Along the outer face of the robot's lower arm runs a cable bundle, up to 25 mm thick. It needs protection from knocks, and at both ends it passes into free loops that tug at it. The fitters want to tie the bundle to your part on the bench and then mount both together.

Heights count from the shoulder axis, widths from the arm's centreline. The arm has four raised pads with M8 threads, 42 mm to each side, at heights 204 and 573. The bundle runs on the centreline, with its own centre 18 mm out from the pads. It must be held at heights 107 and 647, where the loops begin; there are no pads there.

Reckon with a 200 N tug at either end, square to the arm. Coolant and chips, as everywhere. 1,500 pieces a year.

Between the pads I make a channel like a hat: 48 mm wide and 31 mm deep inside, which just covers the bundle, with a 25 mm flange on each side for the M8 screws. Its folded sides run from height 168 to 610 and keep it stiff over the long span.

Beyond them only the flat top goes on, to heights 82 and 672, as a tongue for each loop. This is where the thickness is decided. The lower tie sits 61 mm from the channel's end, so 200 N makes 12.2 N m on a neck 41 mm wide. In 3 mm S355 that is 198 MPa; 2 mm would see 446 and bend.

Five pairs of tie slots, 24 mm apart, hold the bundle from the outside, so it can be tied on before mounting. The part is cut by laser, bent four times to a 3 mm radius, and powder coated.

The model, in CadQuery:

```python
"""Cable cover. Heights run along z and widths along x; the pads lie at y = -231, and the cover stands out from them toward -y."""

import cadquery as cq

STRAP = 3
CLEAR = {3: 3.4, 4: 4.5, 5: 5.5, 6: 6.6, 8: 9, 10: 11, 12: 13.5, 16: 18}
CHANNEL_Z, CHANNEL_TABS, CHANNEL_W, CHANNEL_H, CHANNEL_FLANGE = (168, 610), (82, 672), 48, 31, 25
CHANNEL_Y, CHANNEL_SCREWS = -231, [(x, z) for x in (-42, 42) for z in (204, 573)]


def side(y):
    """The x-z plane at that y."""
    return cq.Workplane("XZ", origin=(0, y, 0))


half, (low, high) = CHANNEL_W / 2 - STRAP, CHANNEL_Z
top = CHANNEL_Y - CHANNEL_H
wall = CHANNEL_W / 2
bend = wall + 2 * STRAP

# The folded channel: half its section, with rounded flange corners, then mirrored
channel = (
    cq.Workplane("XY", origin=(0, 0, low))
    .moveTo(0, top - STRAP)
    .lineTo(half, top - STRAP)
    .tangentArcPoint((wall + STRAP, top + STRAP), relative=False)
    .lineTo(wall + STRAP, CHANNEL_Y - 2 * STRAP)
    .tangentArcPoint((bend, CHANNEL_Y - STRAP), relative=False)
    .lineTo(bend + CHANNEL_FLANGE, CHANNEL_Y - STRAP)
    .lineTo(bend + CHANNEL_FLANGE, CHANNEL_Y)
    .lineTo(bend, CHANNEL_Y)
    .tangentArcPoint((wall, CHANNEL_Y - 2 * STRAP), relative=False)
    .lineTo(wall, top + STRAP)
    .tangentArcPoint((half, top), relative=False)
    .lineTo(0, top)
    .close()
    .extrude(high - low)
    .edges("|Y").edges(">X").fillet(6)
    .mirror("YZ", union=True)
)

# The front, with a tab beyond each end of the channel
right = [(half + 7, CHANNEL_TABS[0]), (half + 7, low - 22), (half - 0.5, low - 14), (half - 0.5, low), (half, low),
         (half, high), (half - 0.5, high), (half - 0.5, high + 6), (half + 7, high + 12), (half + 7, CHANNEL_TABS[1])]
front = (
    side(top)
    .polyline(right + [(-x, z) for x, z in right[::-1]])
    .close()
    .extrude(STRAP)
    .edges("|Y").edges("<X or >X").fillet(8)
)

# Pairs of slots for cable ties, and spare holes in the tabs
slots = [(x, z) for z in (CHANNEL_TABS[0] + 25, low + 70, (low + high) / 2, high - 70, CHANNEL_TABS[1] - 25) for x in (-12, 12)]
spare = [(x, z) for x in (-21, 21) for z in (CHANNEL_TABS[0] + 10, CHANNEL_TABS[0] + 42, CHANNEL_TABS[1] - 38, CHANNEL_TABS[1] - 10)]

# Each flange screw has a smaller hole 18 further in
small = [(x, z + (18 if z < (low + high) / 2 else -18)) for x, z in CHANNEL_SCREWS]

result = (
    channel.union(front)
    .cut(side(top).pushPoints(slots).rect(4, 10).extrude(STRAP).edges("|Y").fillet(1))
    .cut(side(top).pushPoints(spare).circle(CLEAR[4] / 2).extrude(STRAP))
    .cut(side(CHANNEL_Y).pushPoints(CHANNEL_SCREWS).circle(CLEAR[8] / 2).extrude(STRAP))
    .cut(side(CHANNEL_Y).pushPoints(small).circle(CLEAR[5] / 2).extrude(STRAP))
)
```
